The belt of a robot's wrist runs dry in a case closed by a cast cover. Coolant splash must not get in at that joint, though the cover comes off whenever the belt is tightened.

- Joint outline, corners with their radii: (−128, ±146) 126; (258, ±94) 50; (322, ±48) 40.
- Both castings have a flat rim, 17 wide, inside that outline.
- Seven M5 screws cross it at (−119, 0), (8, ±118), (130, ±102) and (248, ±85).
- The cover is thin-walled aluminium, so the seal must not need much force.
- Cable and belt run close inside the rim: nothing may hang in.
- 5 to 45 °C, oil mist. 400 a year.

Oil mist points to NBR, and an irregular flat rim to sheet cut on a steel-rule die.

The frame keeps 1 mm inside both edges of the 17 mm rim, so its band is 15 wide. Solid rubber keeps its volume, though: pressed from 1.5 to 1.2, this band would spread to 18.75 and stand out 0.9 past the rim on both sides, toward the belt too. The screw holes are 9 and leave rubber on both sides, so the seal isn't broken at a screw.

Nor can the screws press solid sheet of 1.5 to 1.2. Dry faces grip so wide and thin a band, and even soft rubber then needs about 11 MPa: on 16,300 mm² that is 180 kN, or 26 kN a screw, where an M5 clamps with about 7. So the sheet must be closed-cell NBR sponge, which gives way within itself and hardly spreads. Squeezed by a third it asks about 0.1 MPa, or 230 N a screw, which the thin cover bears easily.

With plain 5.5 holes nothing would stop the screws, at about 7 kN each, from crushing that sponge. So the holes are 9, to take an M5 washer 9 across and 1 thick at each screw. The cover comes to rest on these, 1 mm off the case, and at least 1.4 of rubber is left beside each hole. A spot of glue holds each washer to the case, so none drops into the belt when the cover comes off. One loose ring also lifts off whole when the belt needs tightening, with no sealant to scrape.

The part in build123d (millimetres):

```python
"""Cover gasket."""

import math
from build123d import *

X, Y, Z = Vector(1, 0, 0), Vector(0, 1, 0), Vector(0, 0, 1)  # x and y lie in the joint, z goes through the sheet
GASKET_SHEET = 1.5
COVER_SIDE = [(-128, 146, 126), (-128, -146, 126), (258, -94, 50), (322, -48, 40), (322, 48, 40), (258, 94, 50)]
COVER_RIM = 17
COVER_SCREWS = [(-119, 0), (8, 118), (8, -118), (130, 102), (130, -102), (248, 85), (248, -85)]
PLANES = {"x": lambda a: Plane.YZ.offset(a), "y": lambda a: Plane.XZ.offset(-a), "z": lambda a: Plane.XY.offset(a)}


def outline(points, plane=Plane.XY):
    """A closed line through (u, v) corners; a third number rounds that corner."""
    corners, turns = [plane.from_local_coords(tuple(p[:2])) for p in points], []
    for k, (p, at) in enumerate(zip(points, corners)):
        back, on = (corners[k - 1] - at).normalized(), (corners[(k + 1) % len(points)] - at).normalized()
        r, half = p[2] if len(p) > 2 else 0, math.radians(back.get_angle(on)) / 2
        turns.append([at + back * (r / math.tan(half)), at + (back + on).normalized() * (r / math.sin(half) - r), at + on * (r / math.tan(half))] if r else [at])
    edges = []
    for turn, following in zip(turns, turns[1:] + turns[:1]):
        edges += [Edge.make_three_point_arc(*turn)] if len(turn) > 1 else []
        edges.append(Edge.make_line(turn[-1], following[0]))
    return Wire(edges)


def prism(points, axis, start, end, taper=0, edge=0, inset=0):
    """An outline drawn along x (y, z), y (x, z) or z (x, y); edge rounds the rim at its end."""
    way, line = {"x": X, "y": Y, "z": Z}[axis] * math.copysign(1, end - start), outline(points, PLANES[axis](start))
    with BuildPart() as bar:
        section = Face(line.offset_2d(-inset) if inset else line)
        extrude(section if section.normal_at().dot(way) > 0 else -section, amount=abs(end - start), taper=taper)
        if edge:
            fillet(bar.faces().sort_by(Axis((0, 0, 0), way))[-1].edges(), edge)
    return bar.part


shape = COVER_SIDE
thickness = GASKET_SHEET
screws = COVER_SCREWS
hole = 9  # an M5 washer, 9 across and 1 thick, lies in each and stops the cover
inset = 1
opening = COVER_SIDE
opening_inset = COVER_RIM - 1

with BuildPart() as plate:
    add(prism(shape, "z", 0, thickness, inset=inset))
    if opening:
        add(prism(opening, "z", 0, thickness, inset=opening_inset), mode=Mode.SUBTRACT)
    with Locations([(u, v, thickness) for u, v in screws]):
        Hole(hole / 2)

result = plate.part
```
